Closes the front of a warehouse robot. Angles are from the front's middle about the robot's axis, positive toward the robot's left (+x), heights from the floor.

- Outer form: radius 533 at z 30, leaning in 2.6°, flanks at x = ±415.5. It stands above a skirt that ends at z 72.
- Hood: 3.5 thick, edge at radius 502 on top, slanted 21° on the flanks from 219 off centre at z 74. Its end needs support.
- Lidar: opening 150 × 52, centred at z 174, with a wide view to both sides.
- Two C-shaped lights face out at ±45°: 224 wide, z 81 to 224, arms 23 high, open toward the middle. Their lenses are glued in, each by a 4 mm flange all round behind the wall.
- Stop button, 22 mm, at 40° and z 150; push button, 19 mm, at 35° and z 164.
- Base: M5 threads at ±16.5°, z 84. Ribs at ±40° stand 0.3 behind the lenses' lower edge, up to z 82. Two metal stays meet the inner wall at ±24.5°, z 157 to 200.
- A fist may hit the stop button with 300 N.
- 2,000 a year.

The stop button sits on a tongue of wall inside the C of one light, and people will hit it. That asks for a tough plastic, so the panel is PC-ABS, injection moulded with a 3.5 mm wall. Alone, the tongue would still break: 300 N at 93 mm from its root makes 28 N·m, or 140 MPa in a section of 97 × 3.5, and PC-ABS yields at about 55. It needs the glued lens, which ties it on three sides to the wall round the C, and the base's rib behind that. Press the button of a first panel with 300 N, lenses glued in and panel on its base, before the series starts.

- The windows for the lights are cut along the 45° diagonals. Each half of the lidar's opening flares in the same direction as the light on its side, so one slide can form both, and the lidar gains its side view.
- A ledge 370 long and 2.4 thick reaches 10 mm under the hood. Its underside follows the roof's slope and runs into the bevel's wall.
- The panel starts at z 74, 2 mm above the skirt, and leaves a 1 mm seam along the hood's edge.
- Screw and button holes point in four directions, so they are drilled afterwards: 6.6 for the M5 screws, 22.3 and 19.2 for the buttons.

CAD program (FreeCAD, mm):

```python
"""Front panel."""

import math

import FreeCAD as App
import Part
from FreeCAD import Vector

LENGTH, WIDTH, HEIGHT = 1095, 830, 275
SKIRT_Z1 = 72
WALL = 3.5
COVER_Z0, COVER_R, COVER_X, COVER_DRAFT, CORNER_R = 30, 533, 415.5, 2.6, 36
CREASE_Z = (218, 200, 240)  # foot of the bevel: middle of an end, corner, middle of a flank
SHOULDER_Z = (244, 222, 257)  # top of the bevel, likewise
SHOULDER_R, SHOULDER_X = 508, 400
CROWN_R, CROWN_Z, OPENING_R = 388, 271, 391
SEAM = 1
ROOF_LIP = 6
BLEND = 4
LEDGE = (370, 10, 2.5)  # on each end panel, under the hood's edge: length, lap, thickness
PANEL_Z0 = SKIRT_Z1 + 2 * SEAM  # the skirt's top stays as cast
TONGUE_Y, TONGUE_SLANT, TONGUE_Z0 = 219, 21, 40  # the hood's flank, twice as long as this at the skirt's top
PANEL_SCREW_ANGLE, PANEL_SCREW_Z = 16.5, 84
LENS_ANGLE = 45
LENS_TIP, LENS_THROAT, LENS_BACK = -138, 14, 86  # across the corner's diagonal
LENS_Z0, LENS_Z1, LENS_ARM, LENS_RISE = 81, 214, 23, 10
LIDAR_RECESS = (150, 52, 174)  # width, height, middle above the floor
STOP_AT, STOP_HOLE, BUTTON_HOLE = (40, 150), 22.3, 19.2  # degrees from the end's middle, height
RESET_AT = (35, 164)
FRONT_BUTTONS = [RESET_AT]
DRAFT = 1.5
LIGHT_V = 484
BEZEL_Y = 502
SIDES = (1, -1)


def sin(a):
    return math.sin(math.radians(a))


def cos(a):
    return math.cos(math.radians(a))


def tan(a):
    return math.tan(math.radians(a))


def spline(points, **options):
    curve = Part.BSplineCurve()
    curve.interpolate(points, **options)
    return curve.toShape()


def rounded(corners):
    """A face in the XY plane with these corners, each given as x, y and radius."""
    points = [Vector(x, y, 0) for x, y, r in corners]
    arcs = []
    for i, (x, y, r) in enumerate(corners):
        p = points[i]
        back = (points[i - 1] - p).normalize()
        ahead = (points[(i + 1) % len(points)] - p).normalize()
        half = back.getAngle(ahead) / 2
        reach = r / math.tan(half)
        middle = p + (back + ahead).normalize() * (r / math.sin(half) - r)
        arcs.append((p + back * reach, middle, p + ahead * reach))
    edges = []
    for arc, following in zip(arcs, arcs[1:] + arcs[:1]):
        edges.append(Part.Arc(*arc).toShape())
        edges.append(Part.LineSegment(arc[2], following[0]).toShape())
    return Part.Face(Part.Wire(edges))


def girdle(radius, half_width, heights):
    """Points and tangents of a closed line round the body: an arc at each end, two flanks and four corners. radius and half_width depend on the height."""
    z_end, z_corner, z_flank = heights
    reach = math.degrees(math.asin((half_width(z_corner) - CORNER_R) / (radius(z_corner) - CORNER_R)))
    flank_y = (radius(z_corner) - CORNER_R) * cos(reach)
    steps = [k / 6 for k in range(-6, 7)]

    def arch(top, t, power):
        return z_corner + (top - z_corner) * (1 - t * t) ** power

    def turned(points):
        return [Vector(-p.x, -p.y, p.z) for p in points]

    end, flank = [], []
    for t in steps:
        z = arch(z_end, t, 1)
        end.append(Vector(radius(z) * sin(reach * t), -radius(z) * cos(reach * t), z))
        z = arch(z_flank, t, 1.5)
        flank.append(Vector(half_width(z), flank_y * t, z))
    long = [spline(points) for points in (end, flank, turned(end), turned(flank))]
    line = []
    for a, b in zip(long, long[1:] + long[:1]):
        corner = spline([a.valueAt(a.LastParameter), b.valueAt(b.FirstParameter)],
                        InitialTangent=a.tangentAt(a.LastParameter),
                        FinalTangent=b.tangentAt(b.FirstParameter))
        for edge in (a, corner):
            for k in range(12):
                u = edge.getParameterByLength(edge.Length * k / 12)
                line.append((edge.valueAt(u), edge.tangentAt(u)))
    return line


def skin(inset=0.0):
    """The body's outer form, or the form that lies inset under it: drafted wall, bevel and roof."""
    def lean(size):
        return lambda z: size - (z - COVER_Z0) * tan(COVER_DRAFT)

    foot = girdle(lean(COVER_R), lean(COVER_X), [COVER_Z0 - inset] * 3)
    crease = girdle(lean(COVER_R), lean(COVER_X), CREASE_Z)
    shoulder = girdle(lambda z: SHOULDER_R, lambda z: SHOULDER_X, SHOULDER_Z)
    crown = [(Vector(p.x, p.y, 0).normalize() * CROWN_R + Vector(0, 0, CROWN_Z), Vector(-p.y, p.x, 0).normalize())
             for p, _ in shoulder]
    blend = []
    for t in (0, 0.5, 1):
        row = []
        for (a, _), (p, way), (b, _) in zip(crease, shoulder, crown):
            shift = (a - p).normalize() * (1 - t) ** 2 + (b - p).normalize() * t ** 2
            row.append((p + shift * BLEND, way))
        blend.append(row)
    rows, lines = [foot, crease, *blend, crown], []
    for below, line, above in zip([None, *rows], rows, [*rows[1:], None]):
        points = []
        for k, (p, way) in enumerate(line):
            normals = [way.cross((other[k][0] - p) * sign).normalize()
                       for other, sign in ((below, -1), (above, 1)) if other]
            out = normals[0] + normals[-1] if below and above else Vector(way.y, -way.x, 0)
            points.append(p - out * (inset / out.dot(normals[0])))
        closed = points + points[:1]
        lines.append([spline(closed[k:k + 13], Parameters=[float(i) for i in range(13)])
                      for k in range(0, len(points), 12)])
    faces = [Part.makeRuledSurface(a, b) for low, high in zip(lines, lines[1:]) for a, b in zip(low, high)]
    faces += [Part.Face(Part.Wire(lines[0])), Part.Face(Part.Wire(lines[-1]))]
    shell = Part.Compound(faces)
    shell.sewShape()
    return Part.makeSolid(shell.Shells[0])


def radial(angle, radius, z=0):
    """A placement that looks outward at that angle from the front, with y up."""
    turn = App.Rotation(Vector(0, 0, 1), angle) * App.Rotation(Vector(1, 0, 0), 90)
    return App.Placement(Vector(radius * sin(angle), -radius * cos(angle), z), turn)


def roof_share(grow=0.0):
    """The hood's roof, out to the seam between hood and end panels."""
    half = SHOULDER_X - ROOF_LIP + grow
    roof = Part.makeCylinder(SHOULDER_R - ROOF_LIP + grow, HEIGHT - CREASE_Z[1], Vector(0, 0, CREASE_Z[1]))
    roof = roof.common(Part.makeBox(2 * half, LENGTH, 2 * HEIGHT, Vector(-half, -LENGTH / 2, 0)))
    upright = [e for e in roof.Edges if e.BoundBox.ZLength > 1]
    return roof.makeFillet(CORNER_R - ROOF_LIP + grow, upright)


def tongue_share(grow=0.0):
    """The hood's flank, right across the body."""
    def half(z):
        return TONGUE_Y + grow / cos(TONGUE_SLANT) + (z - PANEL_Z0) * tan(TONGUE_SLANT)

    low, high = TONGUE_Z0 - grow, HEIGHT + 10
    corners = [(-half(low), low), (half(low), low), (half(high), high), (-half(high), high), (-half(low), low)]
    side = Part.Face(Part.makePolygon([Vector(-WIDTH, y, z) for y, z in corners]))
    return side.extrude(Vector(2 * WIDTH, 0, 0))


def lens_outline():
    """The C of a corner light, seen along the corner's diagonal."""
    low, high = LENS_Z0 + LENS_ARM, LENS_Z1 - LENS_ARM
    return rounded([(LENS_TIP, LENS_Z0, 6), (LENS_BACK, LENS_Z0, 20), (LENS_BACK, LENS_Z1, 20), (LENS_TIP, LENS_Z1 + LENS_RISE, 12),
                    (LENS_TIP, high + LENS_RISE, 6), (LENS_THROAT, high, 8), (LENS_THROAT, low, 8), (LENS_TIP, low, 9)])


def on_panel(angle, z):
    """The end panel's outer face at that place: a point and the outward normal."""
    r = COVER_R - (z - COVER_Z0) * tan(COVER_DRAFT)
    normal = Vector(sin(angle) * cos(COVER_DRAFT), -cos(angle) * cos(COVER_DRAFT), sin(COVER_DRAFT))
    return Vector(r * sin(angle), -r * cos(angle), z), normal


def drill(d, depth, place):
    point, normal = place
    return Part.makeCylinder(d / 2, depth + 1, point + normal, normal * -1)


def panel_holes(buttons):
    screws = [on_panel(side * PANEL_SCREW_ANGLE, PANEL_SCREW_Z) for side in SIDES]
    return [*[drill(6.6, WALL + 3, place) for place in screws], drill(STOP_HOLE, WALL + 9, on_panel(*STOP_AT)),
            *[drill(BUTTON_HOLE, WALL + 9, on_panel(*at)) for at in buttons]]


def cover_shell():
    return skin().cut(skin(WALL)).cut(Part.makeCylinder(OPENING_R, HEIGHT))


def lens_prism():
    outline = lens_outline().transformed(radial(LENS_ANGLE, LIGHT_V - 14).toMatrix())
    return outline.extrude(Vector(sin(LENS_ANGLE), -cos(LENS_ANGLE), 0) * 70)


def hood_room(depth=WALL + 0.1):
    return roof_share(SEAM).fuse(tongue_share(SEAM)).cut(skin(depth))


def panel_ledge():
    (length, lap, thick), slope = LEDGE, (CROWN_Z - SHOULDER_Z[0]) / (SHOULDER_R - CROWN_R)
    top, height = SHOULDER_Z[0] + 4, SHOULDER_Z[0] - CREASE_Z[1]
    bottom, narrowing = top - height, height * tan(DRAFT)
    outer, inner = SHOULDER_R + thick, SHOULDER_R - ROOF_LIP - lap
    ledge = Part.makeCone(outer - narrowing, outer, height, Vector(0, 0, bottom))
    ledge = ledge.cut(Part.makeCone(inner + narrowing, inner, height, Vector(0, 0, bottom)))
    corners = [(-length / 2 + narrowing, bottom), (length / 2 - narrowing, bottom), (length / 2, top), (-length / 2, top),
               (-length / 2 + narrowing, bottom)]
    front = Part.Face(Part.makePolygon([Vector(x, 0, z) for x, z in corners]))
    ledge = ledge.common(front.extrude(Vector(0, -LENGTH, 0)))
    ledge = ledge.common(skin(1))
    # the underside follows the roof's slope out into the bevel's wall
    return ledge.cut(skin(WALL + thick).translated(Vector(0, -ROOF_LIP, -ROOF_LIP * slope)))


def blank_panel():
    panel = cover_shell().fuse(panel_ledge())
    panel = panel.common(Part.makeBox(LENGTH, LENGTH, HEIGHT - PANEL_Z0, Vector(-LENGTH / 2, -LENGTH, PANEL_Z0)))
    panel = panel.cut(hood_room())
    lens = lens_prism()
    return panel.cut(lens).cut(lens.mirror(Vector(0, 0, 0), Vector(1, 0, 0)))


def recess_prism(recess, length):
    """One half of the middle window, which flares along the corner's diagonal."""
    width, height, z = recess
    inner = math.sqrt((COVER_R - WALL - (z - COVER_Z0) * tan(COVER_DRAFT)) ** 2 - width ** 2 / 4)
    x = BEZEL_Y - inner
    outline = rounded([(x - width / 2, -height / 2, 6), (x + width / 2, -height / 2, 6),
                       (x + width / 2, height / 2, 6), (x - width / 2, height / 2, 6)])
    outline = outline.transformed(radial(0, BEZEL_Y, z).toMatrix())
    prism = outline.extrude(Vector(sin(LENS_ANGLE), -cos(LENS_ANGLE), 0) * length)
    return prism.common(Part.makeBox(LENGTH, LENGTH, 2 * HEIGHT, Vector(0, -LENGTH, 0)))


def windowed_panel(recess):
    half = recess_prism(recess, 50)
    window = half.fuse(half.mirror(Vector(0, 0, 0), Vector(1, 0, 0))).removeSplitter()
    return blank_panel().cut(window)


recess = LIDAR_RECESS
buttons = FRONT_BUTTONS

panel = windowed_panel(recess)
for hole in panel_holes(buttons):
    panel = panel.cut(hole)

result = panel
Part.show(result)
```
